Between a coil spring and a cam roller, this follower holds a hand switch in its three positions. Take the roller's axis at rest as datum, with x pointing away from the cam. The steel roller is 8 mm in diameter and 8 mm long, with 4 mm axle ends, 11.4 mm over all, which turn in this piece. The spring is 11 mm outside; it starts at x = 6, ends on a wall at x = 33 and pushes with 73 to 128 N. The follower runs in a greased channel 15.2 mm wide and 12 mm deep along the roller's axle, and the cam lifts it by 5.9 mm. The cam also pushes it sideways, so it must not tilt and jam. The yearly need is 120,000.

The cam's side thrust asks for a long guide in a short channel. Two prongs therefore run back beside the spring to x = 24.5. At full lift they end 2.6 mm short of the wall, and the side faces guide over about 21 mm.

The channel sets the section at 15 × 11.6 mm. An 11.4 mm gap clears the spring and leaves each prong 1.8 mm thick.

At the front, an 8.4 mm fork takes the roller. Its axle ends lie in bearings open towards the cam, so the roller drops in without a pin and the spring keeps it there. A 1.7 mm web between fork and spring seat carries the push.

Glass-filled polyamide slides well on grease and moulds in one shot, with one side slide for the fork. The gate is on a prong's free end, away from the guiding faces.

The part in build123d (millimetres):

```python
"""Detent slide."""

from build123d import *

DRAFT = 0.7
PLAY = 0.1
FLOAT = 0.3
END_DEEP = 12
LEAD = 0.5
CAM_T = 8
ROLLER_D = 8
AXLE_D = 4
SLIDE_W = 15
SLIDE_L = 24.5
SLIDE_NOSE = 0.8
SPRING_SEAT = 6
SPRING_D = 11


def outline(corners, holes=()):
    """A sketch from corners (x, y, radius) and holes (x, y, diameter)."""
    with BuildSketch() as s:
        Polygon(*[c[:2] for c in corners], align=None)
        for x, y, r in corners:
            if r:
                fillet(s.vertices().sort_by_distance((x, y, 0))[0], r)
        for x, y, d in holes:
            with Locations((x, y)):
                Circle(d / 2, mode=Mode.SUBTRACT)
    return s.sketch


def block(w, h, r=0, places=((0, 0),)):
    with BuildSketch() as s, Locations(*places):
        RectangleRounded(w, h, r) if r else Rectangle(w, h)
    return s.sketch


def drafted(sketch, z0, z1, mode=Mode.ADD, angle=DRAFT):
    """Extrudes a sketch from z0 to z1 in the open part: a boss narrows on the way, a pocket widens."""
    for face in sketch.faces():
        prism = Solid.extrude(Pos(0, 0, z0) * face, (0, 0, z1 - z0))
        sides = [f for f in prism.faces() if abs(f.normal_at().Z) < 0.5]
        add(prism.draft(sides, Plane((0, 0, z0), z_dir=(0, 0, z1 - z0)), -angle if mode == Mode.SUBTRACT else angle), mode=mode)


FORK_GAP, FORK_DEEP = CAM_T + 4 * PLAY, ROLLER_D / 2 + FLOAT

# A fork with open bearings for the roller, and two prongs that guide it beside its spring
side = [(SLIDE_L, SLIDE_W / 2, 0.5), (FORK_DEEP / 2, SLIDE_W / 2, 1), (-SLIDE_NOSE, ROLLER_D / 2 - LEAD, 0)]
with BuildSketch() as plan:
    add(outline(side + [(x, -y, r) for x, y, r in reversed(side)]))
    with Locations((-PLAY - AXLE_D / 2, 0)):
        SlotCenterToCenter(AXLE_D, AXLE_D + 2 * PLAY, mode=Mode.SUBTRACT)
    add(block(SLIDE_L, SPRING_D + 4 * PLAY, 0.5, [(SPRING_SEAT + SLIDE_L / 2, 0)]), mode=Mode.SUBTRACT)
with BuildPart() as gap:
    drafted(block(FORK_GAP, 2 * SLIDE_W), FORK_DEEP, -ROLLER_D, angle=-DRAFT)
with BuildPart() as p:
    drafted(plan.sketch, 0, END_DEEP / 2 - 2 * PLAY)
    mirror(about=Plane.XY)
    add(gap.part, rotation=(0, 90, 0), mode=Mode.SUBTRACT)

result = p.part
```
